Front half of the housing of a toy excavator's grab. Datum: midpoint between the jaw pivots, on the joint plane; x right, y up, z forward, in mm.

- Two 3 mm pivot pins at x ±29.5, y 0 are held here and guided in the rear half. Each can load this half with 100 N.
- Jaw hubs, 10 across, reach z 17.6.
- The right jaw's gear sector, at z 1.5 to 6.5, swings about its pivot at radius 16.5 and comes close under the frame's right slope when the jaws shut.
- The link between the jaws reaches z 1 and passes through the floor between x -23.6 and 16.5.
- When forced open, the right jaw presses on the floor 8 inside its pivot with 100 N.
- The gear case reaches z 18.9. Pips 4.1 across and 2 long stand on it at (-1.9, 6), (3.4, 14.5) and (11.4, 8.5).
- Mount, turning 90 degrees each way: 32 neck, 37.6 flange at y 44.9 to 46.9, tab 4 wide out to radius 20.5, at the right in mid-turn. Friction ring squeezed between y 43.3 and the flange.
- A lead with a grooved 6.4 bush leaves at the right, y 37.
- Opens from behind with a screwdriver.
- Two flat artwork areas; bolted-steel look.
- 50,000 yearly.

Everything inside is laid in from the joint plane, so the shell is an open tray that draws straight from a two-plate mould. It is ABS with 1.3 mm walls and 1 degree of draft.

The ears' inner faces stand at z 17.8, 0.2 mm clear of the hubs. Each pivot pin is pressed into a 2.95 mm hole, 4 mm deep. Under the right jaw's stop the floor is 2.6 mm thick and ends at a gusset, because 100 N lands there.

Three sockets take the gear case's pips. Under the top deck, a shelf carries the friction ring, and half of the mount's groove lies open at the joint, so the mount needs no fastener. A block in the middle stops its tab after 90 degrees one way; a like block in the rear half stops it the other way.

Three bosses with 1.75 mm pilot holes take 2.2 mm screws from behind. A groove along the drum's edge receives the rear half's lip. The bolt heads are moulded on, and two recesses 0.2 mm deep locate the film labels.

The part in build123d (millimetres):

```python
"""Front shell."""

from functools import cache
from math import atan2, cos, degrees, hypot, radians, sin, tan
from build123d import *

FRONT, REAR = 1, -1
DRAFT = 1
LEAN = tan(radians(DRAFT))
CORE_LEAN = tan(radians(0.6))
ON_BASE = (Align.CENTER, Align.CENTER, Align.MIN)


def polar(origin, radius, angle):
    return origin[0] + radius * cos(radians(angle)), origin[1] + radius * sin(radians(angle))


PIVOT_X = 29.5
PIVOT_D = 3
FRAME_HALF = 22.5
FRAME_WALL = 1.3
INSIDE_HALF = FRAME_HALF - FRAME_WALL
FRAME_TOP, FRAME_BOTTOM = 21.5, -7
FRAME_SIDE = [(15.5, FRAME_BOTTOM), (PIVOT_X, -4.1), (32.5, 3), (21.2, FRAME_TOP)]
FRAME_CORNER, FRAME_EDGE = 2, 0.4
SLOPE_FOOT, SLOPE_HEAD = FRAME_SIDE[2:]
SLOPE_ANGLE = degrees(atan2(SLOPE_HEAD[1] - SLOPE_FOOT[1], SLOPE_HEAD[0] - SLOPE_FOOT[0]))
SLOPE_OFFSET = (SLOPE_FOOT[0] - PIVOT_X) * sin(radians(SLOPE_ANGLE)) - SLOPE_FOOT[1] * cos(radians(SLOPE_ANGLE))
EAR_R, EAR_INSIDE = 5.1, 17.8
FLOOR_END, SLOPE_END = 3.8, 4.8
SLOT_LEFT, SLOT_RIGHT = -23.6, 16.5
SLOT_DEPTH = {FRONT: 1.5, REAR: 6.5}
BOLT_R, BOLT_HEIGHT, BOLT_EDGE = 2.3, 0.7, 0.25
BOLTS = [(0, -3.8)] + [(way * x, y) for x, y in [(12, -3.8), (22.5, -2.2), (26, 7.7), (21, 15.2)] for way in (1, -1)]
PIVOT_HEAD_D = 5.4
PIVOT_SINK = 0.7
FLOOR_FOOT, FLOOR_HEAD = FRAME_SIDE[:2]
FLOOR_RISE = (FLOOR_HEAD[1] - FLOOR_FOOT[1]) / (FLOOR_HEAD[0] - FLOOR_FOOT[0])
STOP_FLOOR, STOP_FROM = 2.6, 12.6  # the opening stop: a thicker floor between a gusset and the right ear
GUSSET, GUSSET_X, GUSSET_TOP = 1.2, 19.5, -0.8
NICHE, NICHE_FROM, NICHE_TO, NICHE_DEPTH = 0.25, 10, 18, 7.2  # room for the sector under the slope
DRUM_R, DRUM_WALL = 24.5, 1.3
DRUM_BASE, DRUM_TOP, DRUM_FLAT, DRUM_EDGE = 15, 48, 22, 0.8
DECK_SLOPE = tan(radians(3))
RIB_WIDTH, RIB_BOTTOM, CREST_FACE = 26.6, 21, 23
PAD_WIDTH, PAD_BOTTOM, PAD_TOP, PAD_FACE, PAD_BEVEL = 31.6, 28, 46.6, 23.4, 2
LIP, LIP_HEIGHT, LIP_BOTTOM, LIP_TOPS = 0.5, 0.8, 20, {-1: 40, 1: 31}
FILM_SINK = 0.2
FILM_GAP = 0.3
LABEL_SIDE, LABEL_CORNER = [(13.2, 29.3), (13.2, 43.7)], 1.2
PANEL_SIDE, PANEL_CORNER = [(15.2, 0.2), (24.9, 2.2), (14.7, 18.9)], 1
NECK_R = 16
NECK_PLAY = 0.15
FLANGE_R, FLANGE_BOTTOM, DECK_UNDER = 18.8, 44.9, 46.9
CORD = 2
CORD_SQUEEZED = 1.6
GLAND_R = 15
RING_R = GLAND_R + CORD / 2
SHELF, SHELF_R, SHELF_TOP = 1.2, 14, FLANGE_BOTTOM - CORD_SQUEEZED
RAMP, RAMP_LENGTH = 0.5, 1.3  # at the shelf's rim and at the seam: it lifts the ring onto the shelf
TAB_WIDTH = 4
TAB_STOP = 3
TAB_STOP_BOTTOM = 45.3
HUB_R = 5
HUB_PLAY = 0.4
RUN_PLAY = 0.2
FINE, COARSE = 0.5, 0.8
PINION_TEETH = 10
WHEEL_TEETH = 30
SECTOR_TEETH = 40
OUTPUT_ANGLE, CLUTCH_ANGLE, WHEEL_ANGLE = 155, 143, 238
OUTPUT_AXLE = polar((PIVOT_X, 0), COARSE * (PINION_TEETH + SECTOR_TEETH) / 2, OUTPUT_ANGLE)
CLUTCH_AXLE = polar(OUTPUT_AXLE, FINE * (PINION_TEETH + WHEEL_TEETH) / 2, CLUTCH_ANGLE)
WHEEL_AXLE = polar(CLUTCH_AXLE, FINE * (PINION_TEETH + WHEEL_TEETH) / 2, WHEEL_ANGLE)
AXLES = [WHEEL_AXLE, CLUTCH_AXLE, OUTPUT_AXLE]
CASE_WALL = 1.1
CASE_DEPTH = {FRONT: 17.8, REAR: 4}
PIP_D = 4.1
PIP_BOSS_D = 6.1
PIP_HEIGHT = 2
CASE_SOCKETS = {FRONT: AXLES, REAR: [WHEEL_AXLE, OUTPUT_AXLE]}
SCREW_LENGTH = 6.5
PILOT_D = 1.75
SHELL_SCREWS = {(-20.7, 3): 20.7, (7.5, 33): 21.3, (17.3, 25.2): 14.4}  # place: bottom of its pilot hole
BOSS_D, BOSS_TIP, TUBE_D, TUBE_LAP, WELL_D, WELL_FLOOR = 4.4, 8, 6.6, 1, 4.6, 1.5
FIT = 0.1
PRESS_ABS = 0.05
ROOT_R = 0.5
LEAD_HEIGHT = 37
BUSH_D, BUSH_NECK_D, BUSH_STEPS = 6.4, 4.6, (21, 22.2, 23.6, 24.4)


def both_sides(points):
    """A closed outline from its right half, bottom to top."""
    return points + [(-x, y) for x, y in reversed(points)]


def on_side(side, points):
    return [(side * x, y) for x, y in points]


def outline(corners):
    """A face from (corner, radius) pairs."""
    with BuildSketch() as sketch:
        Polygon(*[corner for corner, _ in corners], align=None)
        for corner, radius in corners:
            if radius:
                fillet(sketch.vertices().sort_by_distance((*corner, 0))[0], radius)
    face = sketch.face()
    return face if face.normal_at().Z > 0 else -face


def rectangle(low, high, radius=0.0):
    (x0, x1), (y0, y1) = sorted((low[0], high[0])), sorted((low[1], high[1]))
    return outline([(corner, radius) for corner in [(x0, y0), (x1, y0), (x1, y1), (x0, y1)]])


def grown(face, amount):
    wire = face.outer_wire().offset_2d(amount, kind=Kind.INTERSECTION)
    result = Face(wire)
    return result if result.normal_at().Z > 0 else -result


def drafted(face, top, base=0.0, edge=0.0):
    """A prism that has the given face at z = top, its edge rounded, and widens by the draft down to z = base."""
    with BuildPart() as prism:
        extrude(Pos(0, 0, base) * grown(face, (top - base) * LEAN), amount=top - base, taper=DRAFT)
        if edge:
            fillet(prism.faces().sort_by(Axis.Z)[-1].edges(), edge)
    return prism.part


def rib(face, tip, root):
    """A prism that has the given face at z = tip and widens by the draft up to z = root."""
    return drafted(face, -tip, -root).mirror(Plane.XY)


def post(at, d, tip, root, lean=LEAN):
    """A round boss or core pin along z: d across at z = tip, wider by its draft at z = root."""
    wide = d / 2 + abs(root - tip) * lean
    with BuildPart() as cone:
        with Locations((*at, min(tip, root))):
            Cone(*((d / 2, wide) if tip < root else (wide, d / 2)), abs(root - tip), align=ON_BASE)
    return cone.part


def bore(at, d, start, end):
    with BuildPart() as rod:
        with Locations((*at, min(start, end))):
            Cylinder(d / 2, abs(end - start), align=ON_BASE)
    return rod.part


def lead_in(at, d, mouth, way, size=0.3):
    """The chamfer at the mouth of a hole that runs from z = mouth the given way."""
    return post(at, d, mouth + way * size, mouth, lean=1)


def turned(profile, axis=Axis.Z, plane=Plane.XZ):
    """A body of revolution from (radius, height) points."""
    with BuildPart() as body:
        with BuildSketch(plane):
            Polygon(*profile, align=None)
        revolve(axis=axis)
    return body.part


def frame_outline():
    corners = both_sides(FRAME_SIDE)
    with BuildSketch() as sketch:
        add(outline([(c, FRAME_CORNER if c[1] in (FRAME_TOP, FRAME_BOTTOM) else 0) for c in corners]))
        with Locations((PIVOT_X, 0), (-PIVOT_X, 0)):
            Circle(EAR_R)
        fillet([v for v in sketch.vertices() if abs(hypot(abs(v.X) - PIVOT_X, v.Y) - EAR_R) < 0.01 and abs(v.Y) > 1], FRAME_CORNER)
    return sketch.face()


def over_floor(x, up):
    """A point over the rising right part of the frame's underside."""
    return x, FLOOR_FOOT[1] + (x - FLOOR_FOOT[0]) * FLOOR_RISE + up


def label_outline():
    return outline([(corner, LABEL_CORNER) for corner in both_sides(LABEL_SIDE)])


def panel_outline():
    return outline([(corner, PANEL_CORNER) for corner in both_sides(PANEL_SIDE)])


def deck_top(radius):
    return DRUM_TOP + (DRUM_R - radius) * DECK_SLOPE


def deck_under(radius):
    return DECK_UNDER - (radius - NECK_R) * DECK_SLOPE


def shelf_top(radius):
    return SHELF_TOP + (radius - RING_R) * DECK_SLOPE


def pad(inset, top, base):
    """The pad that carries the upper label, bevelled at both sides; with an inset, its hollow."""
    half = PAD_WIDTH / 2 - inset
    with BuildPart() as block:
        add(drafted(rectangle((-half, PAD_BOTTOM + inset), (half, top)), PAD_FACE - inset, base))
        chamfer(block.edges().group_by(Axis.Z)[-1].filter_by(Axis.Y), PAD_BEVEL - inset / 2)
    return block.part


@cache
def shell_skin(side):
    """The outside of a shell as one solid: frame, drum, pads and bolt heads, with its recesses and screw wells."""
    with BuildPart() as drum:
        add(turned([(0, DRUM_BASE), (DRUM_R, DRUM_BASE), (DRUM_R, DRUM_TOP + 2), (0, DRUM_TOP + 2)], Axis.Y, Plane.XY))
        split(bisect_by=Plane.XY.offset(DRUM_FLAT), keep=Keep.BOTTOM)
        add(drafted(rectangle((-RIB_WIDTH / 2, PAD_TOP - 1), (RIB_WIDTH / 2, DRUM_TOP + 2)), CREST_FACE, NECK_R))
        crown = DRUM_R + 4
        add(turned([(0, deck_top(0)), (crown, deck_top(crown)), (crown, DRUM_TOP + 4), (0, DRUM_TOP + 4)], Axis.Y, Plane.XY), mode=Mode.SUBTRACT)
        fillet([e for e in drum.edges() if e.bounding_box().min.Y > DRUM_TOP - 1 and e.bounding_box().size.Y < 0.5], DRUM_EDGE)
        split(bisect_by=Plane.XY)
    with BuildPart() as bolt:
        with BuildSketch():
            RegularPolygon(BOLT_R, 6)
        extrude(amount=BOLT_HEIGHT, taper=5)
        fillet(bolt.edges().group_by(Axis.Z)[-1], BOLT_EDGE)
    with BuildPart() as skin:
        add(drafted(frame_outline(), FRAME_HALF, edge=FRAME_EDGE))
        add(drum.part)
        add([pad(0, PAD_TOP, NECK_R), drafted(rectangle((-RIB_WIDTH / 2, RIB_BOTTOM), (RIB_WIDTH / 2, PAD_BOTTOM + 1)), PAD_FACE, NECK_R)])
        with Locations(*[(x, y, FRAME_HALF) for x, y in BOLTS]):
            add(bolt.part)
        if side == FRONT:
            extrude(Pos(0, 0, PAD_FACE - FILM_SINK) * grown(label_outline(), FILM_GAP), amount=FILM_SINK, mode=Mode.SUBTRACT)
            extrude(Pos(0, 0, FRAME_HALF - FILM_SINK) * grown(panel_outline(), FILM_GAP), amount=FILM_SINK, mode=Mode.SUBTRACT)
            for x in (PIVOT_X, -PIVOT_X):
                add(bore((x, 0), PIVOT_HEAD_D + 2 * RUN_PLAY, FRAME_HALF - PIVOT_SINK, FRAME_HALF), mode=Mode.SUBTRACT)
                add(lead_in((x, 0), PIVOT_D - PRESS_ABS, FRAME_HALF - PIVOT_SINK, -1), mode=Mode.SUBTRACT)
        else:
            for at in on_side(side, SHELL_SCREWS):
                add(screw_well(at), mode=Mode.SUBTRACT)
    return skin.part


def screw_well(at):
    return post(at, WELL_D, WELL_FLOOR - BOSS_TIP, PAD_FACE + 1, lean=CORE_LEAN)


def shell_room(side):
    """The hollow of a shell, with the groove for the mount and the bosses that stand in it."""
    inner, neck = DRUM_R - DRUM_WALL, NECK_R + NECK_PLAY
    rim = shelf_top(SHELF_R) - SHELF
    drum = [(0, DRUM_BASE + 0.5), (inner, DRUM_BASE + 0.5), (inner, rim - (inner - SHELF_R) * DECK_SLOPE), (SHELF_R, rim), (SHELF_R, shelf_top(SHELF_R) - RAMP + 0.1),
            *[(r, shelf_top(r)) for r in (SHELF_R + RAMP_LENGTH, inner)], (inner, deck_under(inner)), (neck, deck_under(neck)), (neck, DRUM_TOP + 2), (0, DRUM_TOP + 2)]
    floor = grown(outline([(corner, 0) for corner in both_sides(FRAME_SIDE)]), -FRAME_WALL + (FRAME_HALF - INSIDE_HALF) * LEAN)
    with BuildPart() as room:
        add(turned(drum, Axis.Y, Plane.XY))
        split(bisect_by=Plane.XY.offset(INSIDE_HALF), keep=Keep.BOTTOM)
        split(bisect_by=Plane.XY)
        add(drafted(floor, INSIDE_HALF, edge=ROOT_R))
        add([post((x, 0), 2 * HUB_R, EAR_INSIDE - 1, FRAME_HALF) for x in (PIVOT_X, -PIVOT_X)], mode=Mode.SUBTRACT)
        add(pad(DRUM_WALL, rim - 1, 0))
        pad_half, rib_half = PAD_WIDTH / 2 - DRUM_WALL, RIB_WIDTH / 2 - FRAME_WALL
        add(drafted(rectangle((-rib_half, DRUM_BASE), (rib_half, PAD_BOTTOM + 2 * DRUM_WALL)), INSIDE_HALF))
        add(drafted(rectangle((-rib_half + 0.2, RIB_BOTTOM + FRAME_WALL), (rib_half - 0.2, PAD_BOTTOM + 3 * DRUM_WALL)), PAD_FACE - DRUM_WALL))
        add(drafted(rectangle((-pad_half, SHELF_TOP + 0.9), (pad_half, PAD_TOP - DRUM_WALL)), INSIDE_HALF, NECK_R))
        with BuildSketch(Plane.YZ):
            Polygon((SHELF_TOP - RAMP, 0), (SHELF_TOP + RAMP, 0), (SHELF_TOP + RAMP, 2 * RAMP_LENGTH), align=None)
        extrude(amount=FLANGE_R, both=True)
        socket_tip = CASE_DEPTH[side] + CASE_WALL
        for at in on_side(side, CASE_SOCKETS[side]):
            add(post(at, PIP_BOSS_D, socket_tip, PAD_FACE, CORE_LEAN), mode=Mode.SUBTRACT)
        for at in on_side(side, SHELL_SCREWS):
            add(post(at, BOSS_D, BOSS_TIP, PAD_FACE) if side == FRONT else post(at, TUBE_D, -BOSS_TIP - TUBE_LAP, PAD_FACE, lean=CORE_LEAN), mode=Mode.SUBTRACT)
        seat = [over_floor(x, up) for x, up in [(GUSSET_X, 0), (PIVOT_X, 0), (PIVOT_X, STOP_FLOOR), (GUSSET_X, STOP_FLOOR)]]
        gusset = rectangle((side * (GUSSET_X - GUSSET / 2), FRAME_BOTTOM), (side * (GUSSET_X + GUSSET / 2), GUSSET_TOP), 0.3)
        add([rib(face, STOP_FROM, FRAME_HALF) for face in (gusset, outline([(c, 0) for c in on_side(side, seat)]))], mode=Mode.SUBTRACT)
        bush_seat = rectangle((side * (BUSH_STEPS[1] + FIT), LEAD_HEIGHT - BUSH_D / 2 - 1), (side * DRUM_R, SHELF_TOP - SHELF / 2))
        add(rib(bush_seat, 0, BUSH_D), mode=Mode.SUBTRACT)
        block = rectangle((-side * TAB_WIDTH / 2, TAB_STOP_BOTTOM), (-side * (TAB_WIDTH / 2 + TAB_STOP), DRUM_TOP))
        add(rib(block, FLANGE_R + 0.4, FRAME_HALF), mode=Mode.SUBTRACT)
    return room.part


def hub_window():
    """The opening in the right corner of the frame, in which a jaw's hub turns."""
    end = polar((PIVOT_X, 0), SLOPE_END, SLOPE_ANGLE)
    reach = 2 * EAR_R
    with BuildSketch() as sketch:
        Polygon((PIVOT_X - FLOOR_END, -reach), (PIVOT_X + reach, -reach), polar(end, reach, SLOPE_ANGLE - 90), end, (PIVOT_X - FLOOR_END, 0), align=None)
        with Locations((PIVOT_X, 0)):
            Circle(HUB_R + HUB_PLAY)
    return drafted(sketch.face(), EAR_INSIDE)


def bush_profile(play=0.0):
    """(x, radius) along the lead's bush."""
    inside, neck_from, neck_to, outside = BUSH_STEPS
    flange, neck = BUSH_D / 2 + play, BUSH_NECK_D / 2 + play
    return [(inside, 0), (outside + 10 * play, 0), (outside + 10 * play, flange), (neck_to - play / 2, flange), (neck_to - play / 2, neck), (neck_from, neck), (neck_from, flange), (inside, flange)]


def shell(side):
    with BuildPart() as half:
        add(shell_skin(side))
        add(shell_room(side), mode=Mode.SUBTRACT)
        window = hub_window()
        add([window, window.mirror(Plane.YZ)], mode=Mode.SUBTRACT)
        add(drafted(rectangle((side * SLOT_LEFT, FRAME_BOTTOM - 1), (side * SLOT_RIGHT, FRAME_SIDE[1][1] + FRAME_WALL)), SLOT_DEPTH[side]), mode=Mode.SUBTRACT)
        add(Pos(0, LEAD_HEIGHT) * turned(on_side(side, bush_profile(FIT / 2)), Axis.X, Plane.XY), mode=Mode.SUBTRACT)
        socket_tip = CASE_DEPTH[side] + CASE_WALL
        for at in on_side(side, CASE_SOCKETS[side]):
            narrow = PIP_D + FIT + 2 * CORE_LEAN * (socket_tip + PIP_HEIGHT - INSIDE_HALF)
            add([post(at, narrow, INSIDE_HALF, socket_tip, CORE_LEAN), lead_in(at, PIP_D + FIT, socket_tip, 1)], mode=Mode.SUBTRACT)
    return half.part


def lips(side, play=0.0):
    inner = DRUM_R - DRUM_WALL
    return [rectangle((side * way * (inner - 10 * play), LIP_BOTTOM - play), (side * way * (inner + LIP + play), top + play)) for way, top in LIP_TOPS.items()]


@cache
def make_front_shell():
    with BuildPart() as front:
        add(shell(FRONT))
        extrude(lips(FRONT, FIT), amount=LIP_HEIGHT + FIT, mode=Mode.SUBTRACT)
        for at, bottom in SHELL_SCREWS.items():
            narrow = PILOT_D - 2 * CORE_LEAN * (bottom - BOSS_TIP - SCREW_LENGTH / 2)
            add([post(at, narrow, bottom, BOSS_TIP, CORE_LEAN), lead_in(at, PILOT_D, BOSS_TIP, 1, 0.2)], mode=Mode.SUBTRACT)
        for x in (PIVOT_X, -PIVOT_X):
            add(bore((x, 0), PIVOT_D - PRESS_ABS, EAR_INSIDE, FRAME_HALF), mode=Mode.SUBTRACT)
        reach = SLOPE_OFFSET - FRAME_WALL + NICHE
        niche = Pos(PIVOT_X, 0) * Rot(0, 0, SLOPE_ANGLE) * rectangle((NICHE_FROM, 0), (NICHE_TO, -reach - (FRAME_HALF - NICHE_DEPTH) * LEAN))
        add(drafted(niche, NICHE_DEPTH), mode=Mode.SUBTRACT)
    return front.part


result = make_front_shell()
```
